Closes the gearbox over each of a floor robot's two mop discs. Datum: spindle axis at x, y = 0, case floor z = 0, millimetres.
- The case rim is at z 12.4, with 1.8 walls. Inside radii: 13.3 round (0, 0), 15.5 round (0, 15.6) and (12, 29), 12.4 round (0, 42.4).
- Screw bosses with 1.75 holes at (-17.5, 5), (27.5, 18.5) and (-13, 52).
- 2 mm gear pins at (0, 15.6) and (12, 29) end at z 15 and must not walk out. Their gears, 14.8 in radius, have tops at z 8.3 and 11.9; the first one's wheel starts at z 5.3.
- The spindle's gear has its top at z 5, solid from radius 7 to 10. A spring pushes it up with 8 N.
- The motor's pinion at (0, 42.4) ends at z 12 and must stay on its shaft.
- On one of the two drives, a pivot's head, 9.2 across, rises at (0, 60).
- Ceiling: z 16.1. Greased, damp surroundings.
- 600,000 a year.

The cover locates the free ends of two gear pins, so it has to hold their centres under load. I mould it in the stiff choice, glass-filled nylon, as a 1.8 mm plate that follows the rim.

Each pin enters a 2.06 mm hole through a 5 mm boss. The bosses reach down to 0.3 mm above their gears and set the end play. Outside, low caps close the holes at z 15.1, so the pins are shut in.

The spring tries to lift the spindle's gear out of its bearing. A curved wall of radius 7.6 to 9.2 mm hangs down to 0.3 mm above that gear and stops it. It spans only 140°, on the side away from the next gear, whose large wheel sweeps almost to the spindle's axis. The flat plate itself, 0.4 mm above the motor's pinion, keeps that on its shaft.

A round notch of 9.8 mm clears the pivot's head. The other drive doesn't need it, but with it one mould serves both. The notch leaves 0.3 mm round the head and, at its deepest point, covers 0.35 mm of the rim. There is little room for a wider one: at 10.6 mm it would reach in to y 54.7, and the gear room reaches out to y 54.75, so it would bare the whole rim and leave a slit of 0.05 mm into the greased room.

CAD program (FreeCAD, mm):

```python
"""Mop cover."""

import math
import FreeCAD as App
import Part
from FreeCAD import Vector


def polar(radius, bearing):
    """A place in plan; bearings count from -y toward +x."""
    return radius * math.sin(math.radians(bearing)), -radius * math.cos(math.radians(bearing))


def step(start, length, angle):
    return start[0] + length * math.cos(math.radians(angle)), start[1] + length * math.sin(math.radians(angle))


DRAFT = 1
TALL_DRAFT = 0.6
SMALL_CLEAR = 2.5
SMALL_BOSS = 4.8
MODULE = 0.6
PINION_T = 12
CLUSTER_T = 48
MOP_GEAR_T = 40
STAGE = MODULE * (PINION_T + CLUSTER_T) / 2
OUTPUT_FACE = 4.5
CLUSTER_L = 7.8
GEAR_PIN = 2
BOX_WALL = 1.8
BOX_ROOM = 12.4
GEAR_ROOM_R = 15.5
LOW_GEAR_Z = 0.5
HIGH_GEAR_Z = 4.1
PIN_SEAT_Z = -1
MOTOR_ROOM_R = 12.35
MOP_SECOND = step((0, 0), MODULE * (PINION_T + MOP_GEAR_T) / 2, 90)
MOP_FIRST = step(MOP_SECOND, STAGE, 48)
MOP_GEARS = [step(MOP_FIRST, STAGE, 132), MOP_FIRST, MOP_SECOND, (0, 0)]
MOP_EARS = [(-17.5, 5), (27.5, 18.5), (-13, 52)]
SWING_L = 60


def belt(*circles):
    """The outline that a belt takes round (x, y, radius) circles, listed anticlockwise."""
    pairs = list(zip(circles, circles[1:] + circles[:1]))
    normals = [math.degrees(math.atan2(b[1] - a[1], b[0] - a[0]) - math.acos((a[2] - b[2]) / math.dist(a[:2], b[:2]))) for a, b in pairs]
    edges = []
    for (a, b), before, after in zip(pairs, normals[-1:] + normals, normals):
        arc = [Vector(*step(a, a[2], before + (after - before) % 360 * k), 0) for k in (0, 0.5, 1)]
        edges.append(Part.Arc(*arc).toShape())
        edges.append(Part.LineSegment(arc[2], Vector(*step(b, b[2], after), 0)).toShape())
    return Part.Face(Part.Wire(edges))


def post(d, place, start, end, taper=0):
    """A round post from one height to another, narrowing on its way by the taper."""
    length = abs(end - start)
    base, way = Vector(*place, start), Vector(0, 0, math.copysign(1, end - start))
    if not taper:
        return Part.makeCylinder(d / 2, length, base, way)
    return Part.makeCone(d / 2, d / 2 - length * math.tan(math.radians(taper)), length, base, way)


def sector(r0, r1, bearing, start, end, taper):
    """Part of a ring, as far as the bearing to both sides of -y, narrowing downward on all sides."""
    length = start - end
    inset = length * math.tan(math.radians(taper))
    base, down = Vector(0, 0, start), Vector(0, 0, -1)
    ring = Part.makeCone(r1, r1 - inset, length, base, down).cut(Part.makeCone(r0, r0 + inset, length, base, down))
    # sliding the wedge toward -y draws both of its sides inward
    reach = 1.2 * r1 / math.cos(math.radians(bearing))
    corners = [base, Vector(*polar(reach, -bearing), start), Vector(*polar(reach, bearing), start), base]
    slide = Vector(0, -inset / math.sin(math.radians(bearing)), -length)
    return ring.common(Part.Face(Part.makePolygon(corners)).extrude(slide))


def pin_length(height):
    return round(height + 2 * BOX_WALL)


def mop_outline():
    motor, first, second, spindle = MOP_GEARS
    return belt(
        (*spindle, 13.3 + BOX_WALL),
        (*first, GEAR_ROOM_R + BOX_WALL),
        (*motor, MOTOR_ROOM_R + 0.05 + BOX_WALL),
        (*second, GEAR_ROOM_R + BOX_WALL),
    )


top = BOX_ROOM + BOX_WALL
plate = mop_outline().extrude(Vector(0, 0, BOX_WALL)).translated(Vector(0, 0, BOX_ROOM))
pads = [post(SMALL_BOSS + 0.4, ear, BOX_ROOM, top) for ear in MOP_EARS]
pockets = []

for place, gear_z in ((MOP_FIRST, HIGH_GEAR_Z), (MOP_SECOND, LOW_GEAR_Z)):
    pads.append(post(5, place, BOX_ROOM + 0.5, gear_z + CLUSTER_L + 0.3, DRAFT))
    pads.append(post(5.4, place, top, top + 1.6, 10))  # the pin is shut in at both ends
    pockets.append(post(GEAR_PIN + 0.06, place, gear_z, PIN_SEAT_Z + pin_length(BOX_ROOM) + 0.1))

pockets += [post(SMALL_CLEAR, ear, BOX_ROOM - 1, top + 1) for ear in MOP_EARS]
pockets.append(post(9.8, (0, SWING_L), BOX_ROOM - 1, top + 1))  # clears the pivot's head; any wider, it would soon bare the case's rim
pads.append(sector(7.6, 9.2, 70, BOX_ROOM + 0.5, LOW_GEAR_Z + OUTPUT_FACE + 0.3, TALL_DRAFT))  # keeps the mop gear down in its bearing

cover = plate.multiFuse(pads).removeSplitter()
for pocket in pockets:
    cover = cover.cut(pocket)

result = cover.removeSplitter()
Part.show(result)
```
